A stepper's pedal arm ends in a steel sleeve, 40 mm outside, 34 mm bore and 92 mm long, which swings about 30 degrees to and fro on a fixed 24.7 mm steel axle, up to once a second. One of these parts goes in each end of the sleeve and carries it on the axle, with up to 3.4 kN across the axle and 640 N along it. At the inner end the thrust goes to a fixed steel face 3 mm from the sleeve's end, and a weld bead up to 2 mm high may stand in the corner between that face and the axle. Each sleeve end has a half-round notch, 6 mm wide, to stop the part turning. Nobody will oil it, and sweat may reach it. Yearly need: 120,000.

Slow swinging without oil suits a plain plastic bearing, and at 120,000 a year moulding is the cheap way to make it. I choose PA6. The 3 mm flange fills the gap to the fixed face and takes the thrust. The body is 34.08 mm across, a light push fit in the sleeve, with a chamfered end to start it. A small peg on the flange sits in the notch.

The bore is 25 mm at its narrowest, 0.3 mm wider than the axle. It opens very slightly both ways from there, so that two core pins can meet inside and draw out. The push fit closes the bore by about 0.09 mm. PA6 also grows some 0.7% as it takes up moisture from room air, and as the steel sleeve holds the outside, the bore closes by about 0.08 mm more. That leaves 0.3 − 0.09 − 0.08 = 0.13 mm of play. Some 14 mm of its length carries load: 3.4 kN over 25 × 14 mm is 9.7 MPa. At the flange the bore flares to 30 mm, which clears the weld bead. The same part serves both ends.

The part in FreeCAD (millimetres):

```python
"""Pivot bush."""

import FreeCAD as App
import Part
from FreeCAD import Vector

axle_d = 25
sleeve_d = 40
sleeve_bore = 34
bush_flange = 3
bush_length = 22
key_d = 6

r, bore, end = sleeve_bore / 2 + 0.04, axle_d / 2, bush_length - bush_flange

profile = [
    (bore + 0.05, 5),
    (bore + 2.5, -bush_flange),
    (sleeve_d / 2, -bush_flange),
    (sleeve_d / 2, 0),
    (r, 0),
    (r, end - 1.5),
    (r - 0.6, end),
    (bore + 0.1, end),
    (bore, bush_length / 2 - bush_flange),
]
wire = Part.makePolygon([Vector(x, 0, z) for x, z in profile + profile[:1]])
bush = Part.Face(wire).revolve(Vector(0, 0, 0), Vector(0, 0, 1), 360)

key = Part.makeCone(
    key_d / 2 - 0.2,
    key_d / 2 - 0.3,
    sleeve_d / 2 - r + 0.7,
    Vector(0, r - 1, 0),
    Vector(0, 1, 0),
)

result = bush.fuse(key).removeSplitter()
Part.show(result)
```
